This bracket carries one of two hidden hinges of a cabinet door, 4,000 a year. The datum is the vertical pin axis, at mid-height of the hinge: x toward the opening, y into the cabinet.

The bracket stands in a gutter whose bottom is at y 16.5. The gutter has two 6 mm holes at x 13, z ±6.5, reached only from inside the cabinet. The gutter's inner wall is at x 23, with a lip in front of it from x 14.5, at y −0.8 to 0.7.

The door's knuckle is 12 mm across and 30 long, on a 1.6 mm washer, and turns with a 5.9 mm pin. With the door shut, its sheet lies at y −7.5 to −6, from x −7.5 on, and its bent edge reaches y −4.5. It swings 140° outward.

The door weighs about 10 kg. Pushed against its open stop, it puts 1 kN on the upper hinge, mostly along x. Rain runs through the gutter.

The pin needs support at both ends, so the bracket is a fork: 3 mm mild steel, laser cut and folded to a channel. Holes made before bending would not line up, so both cheeks are drilled and reamed to 6 mm together afterwards. Zinc plating follows.

The cheeks are 32.6 mm apart, for knuckle, washer and 1 mm of play. Round the pin they end in eyes 11 mm across. Two cheeks share 1 kN over 2 × 2.5 × 3 = 15 mm² each, about 33 MPa.

At 140° the door's sheet swings round behind the axis, 6 mm from it. The cheeks' edge is therefore slanted, and clears the door up to 145°. The foot lies beside the axis, from x 4.8 to 20, under the lip. Its two 7 mm holes locate M5 weld nuts, so the screws go in from inside and nobody has to hold a nut in the gutter.

The part in CadQuery (millimetres):

```python
"""Hinge bracket. A fork in the gutter, on the pin's axis. The slanted edge of its cheeks clears the door by 5 degrees."""

import math

import cadquery as cq

T = 1.5
HEAVY = 3
BEND = 2 * T
FRONT = 24
DOOR_SWING = 140
KNUCKLE_D, KNUCKLE_L, PIN_D, EYE_D, THRUST = 12, 30, 6, 11, 1.6
HINGE_IN = T + KNUCKLE_D / 2
HINGE_FOOT = 20
HINGE_SCREWS, WELD_NUT_HOLE = [(13, s * 6.5) for s in (-1, 1)], 7  # from the pin's axis
FORK = KNUCKLE_L + THRUST + 1  # room between the bracket's cheeks

foot, outer = FRONT - HINGE_IN, FORK / 2 + HEAVY
slant = math.radians(175 - DOOR_SWING)
near, far = [
    (
        along * math.cos(slant) - (HINGE_IN - BEND) * math.sin(slant),
        along * math.sin(slant) + (HINGE_IN - BEND) * math.cos(slant),
    )
    for along in (0, HINGE_IN + 1.5)
]

room = (
    cq.Workplane("XY", origin=(0, -EYE_D, 0))
    .box(2 * HINGE_FOOT, EYE_D + foot - HEAVY, FORK, centered=(True, False, True))
    .edges("|X and >Y")
    .fillet(HEAVY)
)
fork = (
    cq.Workplane("XY", origin=(0, -EYE_D, 0))
    .box(2 * HINGE_FOOT, EYE_D + foot, 2 * outer, centered=(True, False, True))
    .edges("|X and >Y")
    .fillet(2 * HEAVY)
    .cut(room)
)

eye = cq.Workplane("XY").circle(EYE_D / 2).extrude(outer, both=True)
cheek = (
    cq.Workplane("XY")
    .polyline([near, (-near[0], -near[1]), (HINGE_FOOT, far[1]), (HINGE_FOOT, foot), (far[0], foot), far])
    .close()
    .extrude(outer, both=True)
    .union(eye)
)
pin = cq.Workplane("XY").circle(PIN_D / 2).extrude(outer, both=True)

# for M5 weld nuts
nut_holes = (
    cq.Workplane("XZ", origin=(0, foot, 0))
    .pushPoints(HINGE_SCREWS)
    .circle(WELD_NUT_HOLE / 2)
    .extrude(HEAVY)
)

result = fork.intersect(cheek).cut(pin).cut(nut_holes)
```
